Inside each leg of a motion platform, a piston with a laminate guide band runs up and down. It needs a smooth bore, separate from the leg's outer tube.

Positions are from the lower sleeve's outer face:

- A sleeve at each end, bored 190 mm and 40 mm deep. The sleeves' outer faces lie 1,952 mm apart, and other parts' spigots fill the first 6 mm of each.
- A breather hole, tapped M25 × 1.5, through each sleeve from −y, centred 20 mm inside its outer face. The two together pass up to 14 l/s of air.
- Outer tube: 230 mm bore.
- Guide band: 179.7 mm across, 28 mm wide, its lower edge at 322 mm with the leg drawn in, stroke 1,000 mm at up to 1.25 m/s, side force about 1.5 kN. A fixed boss of 178 mm also stands inside the lower end.
- Two 12 mm sensors look in from −y at 156 and 1,334 mm. A grease gun's nozzle enters from +x at 281 mm.
- Greased, indoors.
- 12 a year.

This piece is a long bearing surface and carries little else. The band presses with 1,500 / (180 × 28) = 0.3 MPa, so a plain aluminium bore is enough.

Drawn 6061-T6 tube is sawn to 1,912 mm, which stops 20 mm inside each sleeve's outer face and clears the spigots. It leaves half of each breather hole open, about 220 mm², which is ample for 7 l/s. It is honed from both ends to 180 mm H8. That gives the band 0.3 mm of play and the boss 1 mm a side.

Drawn tube is not true enough outside to centre itself. So, held on a mandrel in the honed bore, each end is trued to 189.95 mm over 21 mm, to slip into its sleeve. Between the ends it stays 190.5 mm, with a wall of 5.25 mm. Retaining compound in the lower sleeve holds the tube: loose, it could slide about 1 mm either way, or turn, against the sensors.

Three 14 mm holes let sensors and nozzle through with 1 mm to spare round the sensors. At the top of its stroke the band covers 1,322 to 1,350 mm, and so runs over the upper sensor's hole; it passes the other two as the leg is put together. Sharp edges would shave the laminate, so each hole's edge in the bore is rounded by 0.5 mm.

The model, in FreeCAD:

```python
"""Guide tube. z = 0 is its lower end, 20 mm inside the lower sleeve's outer face."""

import math
import FreeCAD as App
import Part
from FreeCAD import Vector

X, Y, Z = Vector(1, 0, 0), Vector(0, 1, 0), Vector(0, 0, 1)
SLIP = 0.05  # a spigot is so much under its bore
THIRDS = (0, 120, 240)
LOW_R, LOW_GAP = 2790, 170  # the legs' lower joints: from the platform's middle, and to each side of the middle of their pair
UP_R, UP_GAP, UP_Z = 2280, 180, 2080  # upper joints
STROKE = 1000
OVERRUN = 12  # from each end of the stroke to its stop
PLATE_T = 40
FOOT_T = 30
YOKE_SEAT = 145
PILOT_H = 6
LOW_Z = PLATE_T + FOOT_T + YOKE_SEAT


def spot(turn, out, side=0, z=0):
    """A point so far out from the platform's middle and to the side, turned anticlockwise from -y."""
    return App.Rotation(Z, turn).multVec(Vector(side, -out, z))


LEG_ENDS = [(spot(a, LOW_R, s * LOW_GAP, LOW_Z), spot(a + 60 * s, UP_R, -s * UP_GAP, UP_Z)) for a in THIRDS for s in (1, -1)]
LEG = (LEG_ENDS[0][1] - LEG_ENDS[0][0]).Length
BRAKE_HOUSING_L = 160
MOTOR_HOUSING_L = 270
FLANGE_PILOT = 190
CARRIER_T = 25
CARRIER_L = 100
NUT_FLANGE_T = 18
LINER_BORE = 180
LINER_AT = 20
HONING = 0.5
MOUTH_R = 0.5  # rounding of the holes' edges in the bore, which the guide band runs over
SLEEVE_END = 40
PISTON_T = 60
BAND_W = 28
CUP_SKIRT = 78
CUP_WEB = 14
CUP_ROOM = 30
DAMPER_L = 189
DAMPER_SEAT = 30
GLAND_L = 100
HEAD_L = 85
HEAD_GAP = 65
S_MOTOR = YOKE_SEAT + BRAKE_HOUSING_L - PILOT_H
S_CARRIER = S_MOTOR + MOTOR_HOUSING_L
S_SLEEVE = S_CARRIER + CARRIER_T
S_DAMPER = S_CARRIER + CARRIER_L - DAMPER_SEAT
S_STRIKE = S_DAMPER + DAMPER_L + OVERRUN
S_PISTON = S_STRIKE + CUP_WEB + CUP_ROOM
S_GREASE = S_PISTON - NUT_FLANGE_T / 2
S_HEAD = LEG - YOKE_SEAT - HEAD_L
TUBE_L = round(S_HEAD - HEAD_GAP - GLAND_L - S_SLEEVE - 2 * SLEEVE_END)
S_GLAND = S_SLEEVE + TUBE_L + 2 * SLEEVE_END
S_ROD_FLANGE = S_PISTON + PISTON_T
S_SWITCHES = (S_STRIKE - CUP_SKIRT - OVERRUN, S_ROD_FLANGE - BAND_W + STROKE + OVERRUN)


def rod(d, at, way, length):
    return Part.makeCylinder(d / 2, length, at, way)


def turned(outside, inside):
    """A piece revolved about z."""
    half = [*outside, *inside[::-1]]
    out = (X + Y).normalize()  # the seam lies between the holes, clear of their rounded edges
    points = [out * r + Z * z for r, z in half]
    profile = Part.Face(Part.makePolygon(points + points[:1]))
    return profile.revolve(Vector(0, 0, 0), Z, 360)


def seated_tube(d, bore, length, seat, seat_l):
    outside = [(r / 2, z) for r, z in ((seat, 0), (seat, seat_l), (d, seat_l), (d, length - seat_l), (seat, length - seat_l), (seat, length))]
    return turned(outside, [(bore / 2, 0), (bore / 2, length)])


TUBE_PORTS = [*((-Y, s) for s in S_SWITCHES), (X, S_GREASE)]
GUIDE_TUBE = (FLANGE_PILOT + HONING, LINER_BORE, S_GLAND - S_SLEEVE - 2 * LINER_AT)
GUIDE_TUBE_ENDS = (FLANGE_PILOT - SLIP, SLEEVE_END - LINER_AT + 1)

guide_tube = seated_tube(*GUIDE_TUBE, *GUIDE_TUBE_ENDS)
for way, s in TUBE_PORTS:
    at = way * ((FLANGE_PILOT + HONING) / 2) + Z * (s - S_SLEEVE - LINER_AT)
    guide_tube = guide_tube.cut(rod(14, at + way * 0.5, -way, 7 + 0.5))

length = GUIDE_TUBE[2]
mouths = [
    e for e in guide_tube.Edges
    if all(math.hypot(v.X, v.Y) < LINER_BORE / 2 + 1 for v in e.Vertexes)
    and e.BoundBox.ZMin > 1 and e.BoundBox.ZMax < length - 1
]
guide_tube = guide_tube.makeFillet(MOUTH_R, mouths)

result = guide_tube
Part.show(result)
```
